The lever console of a drill rig is a sheet steel box whose rear panel comes off for service. In each rear corner stands one of these. Heights are from the floor.

- It stands on a base plate with its top at 622 and carries the desk sheet, underside at 1324.
- A 6 mm side sheet runs past it; its inner face is 469 from the centre line.
- The rear panel, 6 thick, lies against its rear face. Its M8 bolts sit at 1220 and 1300, 444 from the centre line, and go in from outside with no hand behind them.
- A grab rail ends on the desk just above it, its grip at 1505; allow 1 kN from a man's pull.
- A folded steel platform of some 40 kg is latched to the panel and shakes on the road.
- 120 a year.

Threads decide this part. The panel's bolts go in blind, and the 6 mm sheets around them are too thin to tap for M8 that is undone often and shaken by the platform. A wall of 8 mm gives one full diameter of thread without weld nuts.

So it is 50 × 50 × 8 box section in S235, sawn to 702, which just fills the height between base and desk. Its centre line falls 444 out when it lies against the side sheet, in line with the panel's bolts. Two M8 threads go through the rear wall only, 598 and 678 above its foot.

Strength comes free: 1 kN on the rail's grip, 883 above the foot, bends the post with 883 N m. On a section modulus of 14,000 mm³ that is 63 MPa even if the post stood alone, and S235 yields at 235. The square shape gives flat faces to both side sheet and panel, and it is welded to base and side.

The part in CadQuery (millimetres):

```python
"""Console post. z = 0 is its foot, 622 above the floor; +x faces the rear panel."""

import cadquery as cq

DECK_Z = 610
CONSOLE_BASE_T = 12
CONSOLE_TOP = 1330
CONSOLE_T = 6
CONSOLE_POST = 50
APRON_BOLTS_Z = (1220, 1300)


def box_section(width, height, wall, length):
    outer = cq.Workplane("XY").rect(width, height).extrude(length).edges("|Z").fillet(1.5 * wall)
    inner = (
        cq.Workplane("XY")
        .rect(width - 2 * wall, height - 2 * wall)
        .extrude(length)
        .edges("|Z")
        .fillet(0.5 * wall)
    )
    return outer.cut(inner)


low = DECK_Z + CONSOLE_BASE_T
post = box_section(CONSOLE_POST, CONSOLE_POST, 8, CONSOLE_TOP - CONSOLE_T - low)
bolt_holes = (
    cq.Workplane("YZ", origin=(CONSOLE_POST / 2, 0, 0))
    .pushPoints([(0, z - low) for z in APRON_BOLTS_Z])
    .circle(8 / 2)
    .extrude(-9)
)

result = post.cut(bolt_holes)
```
